A servo inside a cabinet drives a chain sprocket outside it. This part carries the sprocket's shaft on the 20 mm front wall. Distances run outward from the wall's outer face.
- Sprocket's middle at 108; chain pull up to 1410 N, square to the shaft.
- Two 6003 bearings (17 x 35 x 10) at 12 to 22 and 82 to 92. Behind the first, the shaft is 28 across and reaches back through the wall.
- The part must slide 7 mm sideways to tighten the chain. The wall has a slot 40 high for it, and four screw slots for M6.
- The servo's plate lies behind the wall, with a 40 bore and four M6 threads, 14 to each side and 29 above and below the axis. It has to stay centred on the shaft.
- A live electrode wire, 2 mm thick, crosses 26 above the shaft's axis, at 65. The part must not touch it.

60 a year.

One turned piece keeps both bearings and the servo in line: C45, machined from both ends.

A 39.95 mm spigot fills the height of the wall's slot and goes on 6 mm into the servo plate's 40 mm bore. The two therefore slide together and stay centred. A flange of 76 x 12 mm bears on the wall, with four 6.6 mm holes; the screws clamp flange, wall and plate in one grip.

Outside the wall, a 46 mm barrel runs to 92 mm. It passes about 2 mm under the live wire, so it can't grow much thicker. Its bore is 35 mm at each bearing and 30 mm between them, so each outer ring has a shoulder. The rear bearing goes in through a 36 mm bore from the wall side.

The chain bends the barrel most at the flange: 1410 N x 96 mm = 135 Nm. On a 46/35 mm tube that is about 21 N/mm², so the barrel needs no ribs.

The model, in build123d:

```python
"""Chain housing. Its spigot slides in the wall and centres the servo plate. Housing seats 6003."""

from build123d import *

X, Y, Z = Vector(1, 0, 0), Vector(0, 1, 0), Vector(0, 0, 1)
SIDES = (-1, 1)
CUT = Mode.SUBTRACT
CLEARANCE = {3: 3.4, 4: 4.5, 5: 5.5, 6: 6.6, 8: 9, 10: 11, 12: 13.5}
COUNTERBORE = {3: 6.5, 4: 8, 5: 10, 6: 11, 8: 15, 10: 17.5, 12: 20}
BEARING = {6903: (17, 21.2, 30, 7), 6001: (12, 17.1, 28, 8), 6201: (12, 18.4, 32, 10), 6003: (17, 22.8, 35, 10), 6005: (25, 32, 47, 12)}  # bore, inner ring, outside, width
FRONT_WALL = 20
CHAIN_OUT = 108
CHAIN_FLANGE, CHAIN_BEARINGS = 12, (12, CHAIN_OUT - 26)


def facing(at, normal, x_dir=None):
    """A place whose z stands on a face."""
    normal = Vector(normal)
    return Plane(origin=at, x_dir=x_dir or (Y if abs(normal.X) > 0.9 else X), z_dir=normal).location


def level(points, z):
    return [(u, v, z) for u, v in points]


CHAIN_HOUSING_SCREWS = [(u * 14, v * 29) for u in SIDES for v in SIDES]


def boss(d, points, way, length, mode=Mode.ADD):
    with Locations(*[facing(p, way) for p in points]):
        Cylinder(d / 2, length, align=(Align.CENTER, Align.CENTER, Align.MIN), mode=mode)


def drill(d, points, way, depth):
    boss(d, points, way, depth, CUT)


def clear(m, points, way, depth, sink=0):
    """Clearance holes, counterbored by sink."""
    drill(CLEARANCE[m], points, way, depth)
    if sink:
        drill(COUNTERBORE[m], points, way, sink)


def turned(profile, mode=Mode.ADD):
    """A profile of (radius, z) revolved about z."""
    with BuildSketch(Plane.XZ, mode=Mode.PRIVATE) as sketch:
        Polygon(*[p[:2] for p in profile], align=None)
        for r, z, radius in (p for p in profile if len(p) == 3):
            fillet(sketch.vertices().sort_by_distance((r, z, 0))[0], radius)
    revolve(sketch.sketch, Axis.Z, mode=mode)


def steps_outline(start, steps, edge, way):
    """Radius and z along steps of (diameter, end), with the standing edges chamfered; way is 1 outside and -1 in a bore."""
    outline, sizes = [], [None, *[d for d, _ in steps], None]
    for before, (d, end), after in zip(sizes, steps, sizes[2:]):
        first, last = (edge and (other is None or way * (d - other) > 3 * edge) for other in (before, after))
        outline += [(d / 2 - way * edge, start), (d / 2, start + edge)] if first else [(d / 2, start)]
        outline += [(d / 2, end - edge), (d / 2 - way * edge, end)] if last else [(d / 2, end)]
        start = end
    return outline


def stepped(start, steps, bore=0, edge=0.5):
    """A shaft or bush along z from start; steps are (diameter, end), and the bore is a diameter or such steps."""
    end = steps[-1][1]
    inside = steps_outline(start, bore if isinstance(bore, list) else [(bore, end)], min(edge, 0.5) if bore else 0, -1)
    turned(steps_outline(start, steps, edge, 1) + inside[::-1])


(rear, front), wide = CHAIN_BEARINGS, BEARING[6003][3]
with BuildPart() as p:
    stepped(-FRONT_WALL - 6, [(39.95, 0), (76, CHAIN_FLANGE), (46, front + wide)], [(36, rear - 1), (35, rear + wide), (30, front), (35, front + wide)])
    clear(6, level(CHAIN_HOUSING_SCREWS, 0), Z, CHAIN_FLANGE)

result = p.part
```
